A small indoor robot presses its two driven wheels down with a sprung swinging carrier. Design that carrier; 2,000 a year.

Datum: floor under the axle's middle; x sideways, y rearward, z up.
- Each side, a wheel bearing block (50 mm flange) seats at x ±118, axle y 0, z 90. Its M3 screws, at (y, z) −18.7, 99.5 and 19.3, 81.8, go into clinch nuts that need 4.2 mm holes in the carrier.
- A gearmotor bolts on from inside: M3 at −17.0, 90.2; −15.7, 74.8; −1.6, 68.2; 11.1, 77.1. Its 12 mm boss, 6 long, must enter the block by 2.5.
- Pivot: y −100, z 69, bushes 14 mm outside, beside rails at x ±113.5.
- Fixed 11.9 mm sleeves at y −45, z 69 must limit swing to 3.5° down, 2.5° up.
- Four 39 N springs push up at z 98, x ±96, y −118 and −142. Their 8.5 mm screw heads rise above.
- Battery strap below: top z 95.5, y −73 to −43. Deck above: z 107; beyond x ±114.2, between y −40 and 40, its hollow wheel guards leave room up to z 120.
- Tyres push up with 107 N in all.

Both drives must rise together and stay in line, so one piece spans the robot: two upright cheeks joined by a bar over the battery. I cut it from 3.04 mm DC01 sheet by laser and bend both cheeks down. The motor's boss then still reaches 2.96 mm into the block.

The bar is 36 mm wide with its underside at z 98. At the lower stop its rear edge sinks 32 × tan 3.5° = 2.0 mm and clears the strap by 0.5 mm.

Tabs beside the bar lie on the springs. Their slots are 11.5 mm wide, 1.5 mm clear of each screw head at the sides. They are 14 mm long; at the lower stop they shift 2.03 mm rearward, which leaves (14 − 8.5) / 2 − 2.03 = 0.7 mm at their front ends. One side's springs give 78 N × 17 mm / 132 mm³ = 10 MPa at the bend.

A curved slot in each cheek runs over the fixed sleeve, and its ends are the stops, so no extra part is needed. The bush seats are reamed after bending, because bending alone would not leave them in line. Zinc plating protects the steel.

The model, in CadQuery:

```python
"""Drive rocker. Its cheeks carry the drives; its bar makes them rise together, and its tabs lie on the springs."""

import math
import cadquery as cq

SIDES = (1, -1)  # the robot's left (+x), then its right


def paired(*points):
    """Each point and its mirror image across the middle plane."""
    return [(s * x, y) for x, y in points for s in SIDES]


def around(radius, angles):
    return [(radius * math.cos(math.radians(a)), radius * math.sin(math.radians(a))) for a in angles]


def symmetric(half):
    """The whole outline from its half at +x; the mirror image follows in reverse order."""
    return [*half, *((-x, y) for x, y in half[::-1] if x)]


PLATE = 3.04
BEND_R = 2
AXLE_Z = 90
CLEAR = {3: 3.4, 4: 4.5, 5: 5.5}
CLINCH_HOLE = {3: 4.2, 4: 5.4, 5: 6.4}
CHASSIS_HALF = 107
ROCKER_X, ROCKER_RANGE, PIVOT, STOP_ARM, STOP_PLAY = 118, (-3.5, 2.5), cq.Vector(0, -100, 69), 55, 0.4  # the wheels drop 6 and rise 4.4
ROCKER_Z, ROCKER_FRONT, ROCKER_BACK, ROCKER_BAR, ROCKER_TAB_X = 98, -154, -68, 36, 84
ROCKER_CHEEK = [(ROCKER_FRONT, 94), (ROCKER_FRONT, 82), (-112, 55), (29, 55), (29, 108), (-28, 108), (-58, 94)]
PIVOT_BUSH, PIVOT_SLEEVE = (12, 14, 4, 20, 1), (11.9, 5.3, 6)  # bore, outside, length, flange, its thickness; outside, bore, length
SPRING_X = 96
SPRING_ARMS = (18, 42)
SPRING_SLOT = (14, 11.5)
SPRING_TOPS = paired(*((SPRING_X, PIVOT.y - arm) for arm in SPRING_ARMS))
MOTOR_X = ROCKER_X - PLATE
MOTOR_OFFSET = 7
MOTOR_BOSS = 12
MOTOR_CLOCK = 25  # the motor's body hangs 6.3 below its shaft and 3.0 forward of it
MOTOR_HOLES = [(x - MOTOR_OFFSET, y) for x, y in around(15.5, (30, 90, 150, 210, 270, 330))]
MOTOR_SCREWS, BLOCK_SCREWS = MOTOR_HOLES[1:5], around(21, (88, 272))


def on_stop(radius, angle):
    """A point of the cheek at this radius and angle about the pivot."""
    a = math.radians(angle)
    return PIVOT.y + radius * math.cos(a), PIVOT.z + radius * math.sin(a)


(drop, rise), play, top = ROCKER_RANGE, math.degrees(STOP_PLAY / STOP_ARM), ROCKER_Z + PLATE

rocker = (
    cq.Workplane("YZ", origin=(MOTOR_X, 0, 0))
    .polyline(ROCKER_CHEEK)
    .close()
    .extrude(PLATE)
    .edges("|X")
    .sort(lambda e: math.dist((e.Center().y, e.Center().z), ROCKER_CHEEK[0]))[1:]
    .fillet(10)
)

# the ends of this slot stop the swing
low, high = play - rise, -drop - play
half_slot = PIVOT_SLEEVE[0] / 2 + STOP_PLAY
inner, outer = STOP_ARM - half_slot, STOP_ARM + half_slot
slot = (
    cq.Workplane("YZ", origin=(MOTOR_X, 0, 0))
    .moveTo(*on_stop(inner, low))
    .threePointArc(on_stop(inner, (low + high) / 2), on_stop(inner, high))
    .tangentArcPoint(on_stop(outer, high), relative=False)
    .tangentArcPoint(on_stop(outer, low), relative=False)
    .tangentArcPoint(on_stop(inner, low), relative=False)
    .close()
    .extrude(PLATE)
)
rocker = rocker.cut(slot)

# The frame on the wheel's axis: its z points outward, its x from the motor's middle to its shaft.
clock = math.radians(MOTOR_CLOCK)
face = cq.Plane(origin=(ROCKER_X, 0, AXLE_Z), xDir=(0, math.sin(clock), math.cos(clock)), normal=(1, 0, 0))
for spots, d in (([(0, 0)], MOTOR_BOSS + 1), (MOTOR_SCREWS, CLEAR[3] + 0.2), (BLOCK_SCREWS, CLINCH_HOLE[3])):
    rocker = rocker.cut(cq.Workplane(face).pushPoints(spots).circle(d / 2).extrude(-PLATE))
rocker = rocker.cut(
    cq.Workplane("YZ", origin=(MOTOR_X, PIVOT.y, PIVOT.z)).circle(PIVOT_BUSH[1] / 2).extrude(PLATE)
)

# the bend from the cheek to the tab
bend = (
    cq.Workplane("XZ", origin=(0, (ROCKER_FRONT + ROCKER_BACK) / 2, 0))
    .moveTo(ROCKER_X, top - 10)
    .lineTo(ROCKER_X, ROCKER_Z - BEND_R)
    .tangentArcPoint((MOTOR_X - BEND_R, top), relative=False)
    .lineTo(SPRING_X, top)
    .lineTo(SPRING_X, ROCKER_Z)
    .lineTo(MOTOR_X - BEND_R, ROCKER_Z)
    .tangentArcPoint((MOTOR_X, ROCKER_Z - BEND_R), relative=False)
    .lineTo(MOTOR_X, top - 10)
    .close()
    .extrude((ROCKER_BACK - ROCKER_FRONT) / 2, both=True)
)
rocker = rocker.union(bend).mirror("YZ", union=True)

# the bar and its tabs
plan = (
    cq.Workplane("XY", origin=(0, 0, ROCKER_Z))
    .polyline(symmetric([(ROCKER_TAB_X, ROCKER_BACK - ROCKER_BAR), (ROCKER_TAB_X, ROCKER_FRONT), (CHASSIS_HALF, ROCKER_FRONT), (CHASSIS_HALF, ROCKER_BACK)]))
    .close()
    .extrude(PLATE)
    .edges("|Z")
    .filter(lambda e: abs(e.Center().x) < SPRING_X)
    .fillet(6)
)
spring_slots = (
    cq.Workplane("XY", origin=(0, 0, ROCKER_Z))
    .pushPoints(SPRING_TOPS)
    .slot2D(*SPRING_SLOT, 90)
    .extrude(PLATE)
)
rocker = rocker.union(plan).cut(spring_slots)

result = rocker
```
